A lamp housing on a robot has a front frame and a rear panel, 106.6 mm apart, and needs a right-hand post between them. Datum: the post's lower end, the housing's outer side and the back of the front frame. Sizes in mm.

- Frame: M4 weld studs 31 inboard, at heights 69, 435, 893 and 1259. Each also holds a 3 mm lug for the lamp guard, between the post and the nut. Its window starts 47 inboard.
- Rear panel: six screws from behind, 12 inboard, at heights 38 to 1288 in steps of 250. It comes off for repairs; handle screws sit 36 inboard.
- Foot: a side plate outside the post, with M6 bolts at heights 53 and 173, 33 and 73 back.
- Lid: a tapping screw of 4.2 from the side at height 1301, 78 back. The lid is at 1316.
- An M12 sensor passes the front, 16 inboard at height 1297.
- Load: a push of 80 N, fore or aft, at height 800.
- 100 a year, plus as many left-hand ones.

The post is long, of one section, and also needed in left hand, so an extrusion of 6063-T6 serves both. It is sawn to 1314 mm and drilled.

The section is a channel. The web, 2.2 mm thick, forms the housing's side. The front flange is 44 mm wide, enough to back the frame's studs while staying hidden behind the edge of the window. The rear flange is 22 mm wide, short of the handle screws, and 4.4 mm thick. That gives the panel's M4 screws six turns of thread, so the panel can come off often without loose nuts.

The push bends the post above the upper foot bolts with at most 80 N × 0.63 m = 50 N m. The section modulus is about 13 000 mm³, so the stress is only some 4 MPa; the walls follow from threads and handling.

Stud holes of 7 mm clear the studs' weld collars; the nuts, 7 mm across flats, seat on the guard's lugs. A 12.5 mm hole passes the sensor.

CAD program (OpenSCAD, mm):

```openscad
// Right upright, as seen from the front. Drawn in its place on the robot: the brief's datum lies at x = 217, y = -278.1, z = 402; inboard is -x, back is +y.

$fn = 96;
eps = 0.01;

THIN = 1.52;
SHEET = 1.9;
CLEAR_6 = 6.6;
TAPPING_PILOT = 3;
HOUSE_X = 217;
HOUSE_Y = -280;
HOUSE_BACK = HOUSE_Y + 110;
OPENING_H = 1220;
OPENING_Z = 456;
UPRIGHT_Z0 = 402;
UPRIGHT_Z1 = 1716;
UPRIGHT_T = 2.2;
UPRIGHT_FRONT = 44;
UPRIGHT_BACK = 22;
UPRIGHT_BACK_T = 4.4;
LID_SCREW = [-200, 1703];
GUARD_CELLS = 40;
GUARD_STEP = OPENING_H / GUARD_CELLS;
function cell_middles(cells) = [for (cell = cells) OPENING_Z + GUARD_STEP * (cell + 0.5)];
FRAME_STUD_X = 186;
FRAME_STUD_ZS = cell_middles([0, 12, 27, 39]);
STUD_HOLE = 7;
STRIP_Y = HOUSE_Y + SHEET + UPRIGHT_T;
FEELER_AT = [201, 1699];  // the sensor that guards against overhanging wall units
FEELER_D = 12;
PANEL_Y = HOUSE_BACK - THIN;
PANEL_SCREW_X = 205;
PANEL_SCREW_ZS = [for (k = [0:5]) 440 + 250 * k];
CHEEK_SCREWS = [for (y = [-245, -205], z = [455, 575]) [y, z]];

// Holes through a wall of thickness `depth`, from each point towards -y.
module holes_y(d, depth, points)
    for (p = points)
        translate(p + [0, eps, 0])
            rotate([90, 0, 0])
                cylinder(d = d, h = depth + 2 * eps);

// Holes through a wall of thickness `depth`, from each point towards -x.
module holes_x(d, depth, points)
    for (p = points)
        translate(p + [eps, 0, 0])
            rotate([0, -90, 0])
                cylinder(d = d, h = depth + 2 * eps);

module upright_section() {
    front = HOUSE_Y + SHEET;
    back = PANEL_Y;
    inner = HOUSE_X - UPRIGHT_T;
    polygon([
        [HOUSE_X - UPRIGHT_FRONT, front],
        [HOUSE_X, front],
        [HOUSE_X, back],
        [HOUSE_X - UPRIGHT_BACK, back],
        [HOUSE_X - UPRIGHT_BACK, back - UPRIGHT_BACK_T],
        [inner, back - UPRIGHT_BACK_T],
        [inner, front + UPRIGHT_T],
        [HOUSE_X - UPRIGHT_FRONT, front + UPRIGHT_T]
    ]);
}

difference() {
    translate([0, 0, UPRIGHT_Z0])
        linear_extrude(height = UPRIGHT_Z1 - UPRIGHT_Z0)
            upright_section();
    holes_y(STUD_HOLE, UPRIGHT_T, [for (z = FRAME_STUD_ZS) [FRAME_STUD_X, STRIP_Y, z]]);
    holes_y(4, UPRIGHT_BACK_T, [for (z = PANEL_SCREW_ZS) [PANEL_SCREW_X, PANEL_Y, z]]);
    holes_x(CLEAR_6, UPRIGHT_T, [for (p = CHEEK_SCREWS) [HOUSE_X, p[0], p[1]]]);
    holes_x(TAPPING_PILOT, UPRIGHT_T, [[HOUSE_X, LID_SCREW[0], LID_SCREW[1]]]);
    holes_y(FEELER_D + 0.5, UPRIGHT_T, [[FEELER_AT[0], STRIP_Y, FEELER_AT[1]]]);
}
```
